An actuator turns a valve through 90 degrees with a worm, and this wheel is the worm's partner. It must deliver 140 N m and survive 235 when the motor stalls. It runs in grease; 3,000 a year.

Datum: shaft axis z, worm axis at z = 0, 40 mm away at +x and parallel to y. The worm has module 2, one right-hand start, a 24 mm pitch diameter and a 28 mm tip.

The shaft seat is 19.96 mm, from a shoulder at z = -28.5 to a circlip at z = 16, with a round-ended 6 mm key, 36 long overall, standing 2.5 mm out of the shaft. The key points to +x when the valve is shut, and the shaft turns anticlockwise, seen from +z, to open it.

Two 8 mm stop screws come in along y from behind, at x = ±20.5 and z = -24.5, and end near y = 0. The wheel has to meet one at each end of its travel.

Our hobber feeds only along a blank's axis; we also have a five-axis mill.

A 40 mm centre distance with a 24 mm worm leaves a 56 mm pitch diameter, or 28 teeth. Only a quarter turn is used, so I keep a quadrant of the rim and a little more at each end, 20 mm wide.

A stall puts 235 N m / 28 mm = 8.4 kN on the teeth. They are throated, to wrap round the worm and bear along a line. The hobber can't cut a throat, so the teeth are milled on five axes, which is dear. The blank is investment cast in aluminium bronze, which is strong and runs well on steel.

The hub is 31 mm across and fills the seat from shoulder to circlip. It passes the stop screws with 1 mm to spare. At its foot a dog of 23 mm radius and 8 mm thickness spans exactly 90 degrees, so its two flanks meet the two parallel screws a quarter turn apart.

The keyway is the weak place. Only the 30 mm between the key's round ends bears, so a stall puts 235 N m / (10 mm x 2.5 mm x 30 mm) = about 310 MPa on its flank. That is above the 250 or so at which a good cast aluminium bronze yields in tension. A flank backed by solid metal can bear about half as much again, but that leaves little in hand, and needs a test.

The part in FreeCAD (millimetres):

```python
"""Worm wheel. Throated teeth, which wrap round the worm and bear along a line."""

from math import atan, cos, degrees, hypot, pi, radians, sin, sqrt, tan

import FreeCAD as App
import Part
from FreeCAD import Vector

ORIGIN, Z = Vector(0, 0, 0), Vector(0, 0, 1)


def polar(r, angle):
    return (r * cos(radians(angle)), r * sin(radians(angle)))


WORM_MODULE = 2
WORM_TEETH = 28
WORM_D = 24
WORM_BACKLASH = 0.2
LEAD = pi * WORM_MODULE
WORM_X = (WORM_D + WORM_MODULE * WORM_TEETH) / 2
SECTOR_PAST, SECTOR_T, SECTOR_HUB_D, SECTOR_LOW, SECTOR_HIGH = 11, 20, 31, -28.5, 16
SECTOR_R, SECTOR_TIP = WORM_MODULE * WORM_TEETH / 2, WORM_MODULE * (WORM_TEETH + 3.5)
THROAT_R, HOB_R = WORM_D / 2 - WORM_MODULE, WORM_D / 2 + 1.25 * WORM_MODULE  # the wheel's tips and roots, from the worm's axis
DOG_R = 23
DOG_T = 8
SEAT_D = 20
KEY_W = 6
KEY_HUB = 2.8


def quadrant(rim):
    """A quarter of the rim and a little more, the hub, and the dog whose two flanks meet the stop screws."""
    corner = Vector(-SECTOR_PAST, SECTOR_PAST - SECTOR_TIP, -SECTOR_T)
    block = Part.makeBox(SECTOR_TIP, SECTOR_TIP, 2 * SECTOR_T, corner)
    hub = Part.makeCylinder(SECTOR_HUB_D / 2, SECTOR_HIGH - SECTOR_LOW, Vector(0, 0, SECTOR_LOW))
    dog = Part.makeCylinder(DOG_R, DOG_T, Vector(0, 0, SECTOR_LOW), Z, 90).rotated(ORIGIN, Z, -180)
    return rim.common(block).fuse(hub).fuse(dog).removeSplitter()


def worm_gap(z):
    """The room that the worm's thread sweeps in the wheel at height z, as the two turn together."""
    def flank(radius, side):
        reach = []
        for angle in (k / 10 for k in range(-400, 401)):
            x, y = polar(radius, angle)
            r, middle = hypot(WORM_X - x, z), LEAD * atan(z / (WORM_X - x)) / (2 * pi)
            half = LEAD / 4 + WORM_BACKLASH / 2 - (r - WORM_D / 2) * tan(radians(20))
            if r < HOB_R + 0.001:
                reach.append(side * angle + degrees((half + side * (middle - y)) / SECTOR_R))
        return Vector(*polar(radius, side * max(reach)), z)

    def spline(points):
        curve = Part.BSplineCurve()
        curve.interpolate(points)
        return curve.toShape()

    root, rim = WORM_X - sqrt(HOB_R**2 - z**2), SECTOR_TIP / 2 + 0.2
    low, high = ([flank(root + share * (rim - root), side) for share in (0, 0.08, 0.25, 0.5, 0.75, 1)] for side in (-1, 1))
    return Part.Wire([
        spline(low),
        Part.makeLine(low[-1], high[-1]),
        spline(high),
        Part.makeLine(high[0], low[0]),
    ])


# solid, not ruled, not closed, degree up to 8
gap = Part.makeLoft([worm_gap(k * (SECTOR_T + 0.4) / 8) for k in range(-4, 5)], True, False, False, 8)

rim = Part.makeCylinder(SECTOR_TIP / 2, SECTOR_T, Vector(0, 0, -SECTOR_T / 2))
rim = rim.cut(Part.makeTorus(WORM_X, THROAT_R)).rotated(ORIGIN, Z, 135)

wheel = quadrant(rim)
for k in range(-WORM_TEETH // 4 - 2, 2):
    wheel = wheel.cut(gap.rotated(ORIGIN, Z, (k + 0.5) * 360 / WORM_TEETH))

seat = Part.makeCylinder(SEAT_D / 2, SECTOR_HIGH - SECTOR_LOW, Vector(0, 0, SECTOR_LOW))
key = Part.makeBox(SEAT_D / 2 + KEY_HUB, KEY_W, SECTOR_HIGH - SECTOR_LOW, Vector(0, -KEY_W / 2, SECTOR_LOW))
wheel = wheel.cut(seat.fuse(key)).removeSplitter()

result = wheel
Part.show(result)
```
